This part insulates the rear end of a nine-tooth stator and carries the winding's 18 terminal pins and a ring-shaped circuit board. Counted from the stack's face (18.6 mm bore, 3 mm teeth, 1.5 mm peg holes at 15.5 mm radius and 0, 160 and 200 degrees), the coils lie between 10.6 and 14.2 mm radius and rise 2.4 mm at their inner end and 3.4 mm from 13.4 mm radius outward, the pins, 0.8 × 5 mm, stand at 15.6 mm radius 7 degrees to each side of every tooth, and the 0.8 mm board has its underside at 4.7 mm and 1.3 mm wide notches at 16.3 mm radius and 60, 140, 220 and 300 degrees, with the pins coming 0.6 mm through it. A 35 mm bore surrounds it all, the wire ends are wrapped and soldered on the pins, the winding reaches 155 °C, and the line builds 10,000 a year.

Soldering and a 155 °C winding rule out ordinary plastics, so this is moulded in PPS with 40 % glass.

Behind each tooth stands a block, 5.9 mm wide and 3.5 mm high, that backs the coil and holds its two pins. The sockets are 0.02 mm tighter than the pins and 2.4 mm deep. They end 1.1 mm above the stack, so plastic remains between pin and iron.

Four standoffs behind slots, clear of the blocks, carry the board at 4.7 mm. That leaves 1.3 mm over the coils, and 1.2 mm over the blocks for the wrapped wire ends. A 1.2 mm peg on each enters a board notch and places it, so the 18 pins meet their holes together.

The plate is 1 mm thick and 34.4 mm across, 0.3 mm clear of the bore all round. Posts on the tooth shoes keep the wire out of the rotor's way.

The model, in CadQuery:

```python
"""Terminal insulator."""

from math import cos, radians, sin, tan
import cadquery as cq

LEAD_IN = 0.3
SEAM = 0.15
TEETH = 9
TOOTH_PITCH = 360 / TEETH
SHEET_BORE = 18.6
TOOTH_W, SHOE_BACK, SHOE_TIP, SLOT_OPENING, SLOT_FLOOR, SLOT_R = 3, 10.4, 10, 1.8, 14.4, 0.4
PEG_ANGLES = (0, 160, 200)
PEG_R = 15.5
PEG_D = 1.4
PEG_L = 2
TERMINAL_INSULATOR_D = 34.4
INSULATOR_BORE = 18.9
INSULATOR_T = 1
INNER_POST_T = 1
INNER_POST_H = 2.6
OUTER_POST_H = 3.5
POST_GAP, POST_R_CORNER, POST_DRAFT = 0.05, 0.4, 1
LINER_T = 0.2
COIL_BUILD = ((10.6, 1.4), (13.4, 2.4), (SLOT_FLOOR - LINER_T, 2.4))
WRAP_PIN_D = 0.8
WRAP_PIN_L = 5
WRAP_PIN_R = 15.6
WRAP_PIN_ANGLE = 7
WRAP_PIN_FIT = 0.02
BLOCK_T, BLOCK_W, BLOCK_R = 2.1, 5.9, 0.9
BOARD_T = 0.8
BOARD_H = 4.7
TAIL_OUT = 0.6
WRAP_PIN_FOOT = BOARD_H + BOARD_T + TAIL_OUT - WRAP_PIN_L
STANDOFF_ANGLES, STANDOFF_R, STANDOFF_T, STANDOFF_W = (60, 140, 220, 300), 16.3, 1.5, 2.4
BOARD_PEG_D = 1.2


def slope(angle):
    return tan(radians(angle))


def polar(r, angle):
    return r * cos(radians(angle)), r * sin(radians(angle))


def turned(points):
    """The solid of an outline (r, z) turned about z."""
    return cq.Workplane("XZ").polyline(points).close().revolve(360, (0, 0, 0), (0, 1, 0))


def about_z(body, angle):
    return body.rotate((0, 0, 0), (0, 0, 1), angle)


def slot_corners():
    """For a slot that lies along x: where a tooth's flank meets the shoe and the floor, and the floor's apex.
    Each half of the floor is square to its tooth, and backs that coil's layers."""
    half = radians(TOOTH_PITCH / 2)
    flank = lambda r, w=TOOTH_W / 2: (r * cos(half) + w * sin(half), r * sin(half) - w * cos(half))
    return flank(SHOE_BACK), flank(SLOT_FLOOR), (SLOT_FLOOR / cos(half), 0)


def both_sides(side):
    """An outline from its half above x, which ends on that axis."""
    return [(x, -y) for x, y in side[:-1]] + side[::-1]


def slot_outline():
    """A slot with its opening, from inside the bore and back."""
    return both_sides([(SHEET_BORE / 2 - 1, SLOT_OPENING / 2), (SHOE_TIP, SLOT_OPENING / 2), *slot_corners()])


def drafted_slot():
    """The space of a slot along x through the plate, which widens upwards."""
    outline = cq.Wire.makePolygon([cq.Vector(x, y, 0) for x, y in slot_outline()], close=True)
    outline = outline.fillet2D(SLOT_R, [v for v in outline.Vertices() if v.X > SHOE_TIP + 0.1])
    top = outline.offset2D(INSULATOR_T * slope(POST_DRAFT), "intersection")[0]
    return cq.Workplane(obj=cq.Solid.makeLoft([outline, top.translate(cq.Vector(0, 0, INSULATOR_T))], True))


def toothed_ring(outside, bore):
    """The plate in the stator's outline, with a tooth on +x."""
    draft = INSULATOR_T * slope(POST_DRAFT)
    ring = turned([
        (bore / 2, 0),
        (outside / 2, 0),
        (outside / 2 - draft, INSULATOR_T),
        (bore / 2 + draft, INSULATOR_T),
    ])
    slot = drafted_slot()
    for k in range(TEETH):
        ring = ring.cut(about_z(slot, (k + 0.5) * TOOTH_PITCH))
    return ring


def drafted_post(r, thickness, width, corner, top):
    """A rounded post on the plate, centred on +x at r."""
    outline = cq.Sketch().rect(thickness, width).vertices().fillet(corner)
    return (
        cq.Workplane("XY", origin=(r, 0, INSULATOR_T))
        .placeSketch(outline)
        .extrude(top - INSULATOR_T, taper=POST_DRAFT)
    )


def peg_places():
    return [polar(PEG_R, angle) for angle in PEG_ANGLES]


def wrap_pin_places():
    """The two pins behind each tooth, for the start and the end of its coil."""
    return [polar(WRAP_PIN_R, k * TOOTH_PITCH + side * WRAP_PIN_ANGLE) for k in range(TEETH) for side in (-1, 1)]


def insulator_plate(outside):
    """The plate, its pegs into the stack, and a post on each shoe that keeps the coil out of the bore."""
    plate = toothed_ring(outside, INSULATOR_BORE)
    post = drafted_post(
        COIL_BUILD[0][0] - POST_GAP - INNER_POST_T / 2,
        INNER_POST_T,
        TOOTH_W - 2 * POST_GAP,
        POST_R_CORNER,
        INNER_POST_H,
    )
    for k in range(TEETH):
        plate = plate.union(about_z(post, k * TOOTH_PITCH))
    peg = turned([(0, -PEG_L), (PEG_D / 2 - PEG_L * slope(POST_DRAFT), -PEG_L), (PEG_D / 2, 0), (0, 0)])
    for x, y in peg_places():
        plate = plate.union(peg.translate((x, y, 0)))
    return plate.faces("<Z").edges().chamfer(0.2)


def make_terminal_insulator():
    """The plate with a block for two pins behind each tooth, and four standoffs whose pegs place the board."""
    socket, depth = (WRAP_PIN_D - WRAP_PIN_FIT) / 2, OUTER_POST_H - WRAP_PIN_FOOT
    insulator = insulator_plate(TERMINAL_INSULATOR_D)

    block = drafted_post(SLOT_FLOOR + POST_GAP + BLOCK_T / 2, BLOCK_T, BLOCK_W, BLOCK_R, OUTER_POST_H)
    for k in range(TEETH):
        insulator = insulator.union(about_z(block, k * TOOTH_PITCH))

    hole = turned([(0, 0), (socket + SEAM, 0), (socket, -SEAM), (socket, -depth), (0, -depth)])
    for x, y in wrap_pin_places():
        insulator = insulator.cut(hole.translate((x, y, OUTER_POST_H)))

    standoff = drafted_post(STANDOFF_R, STANDOFF_T, STANDOFF_W, POST_R_CORNER, BOARD_H).union(
        cq.Workplane("XY", origin=(STANDOFF_R, 0, BOARD_H)).circle(BOARD_PEG_D / 2).extrude(BOARD_T + TAIL_OUT)
    )
    for angle in STANDOFF_ANGLES:
        insulator = insulator.union(about_z(standoff, angle))
    return insulator.faces(">Z").edges().chamfer(LEAD_IN)


result = make_terminal_insulator()
```
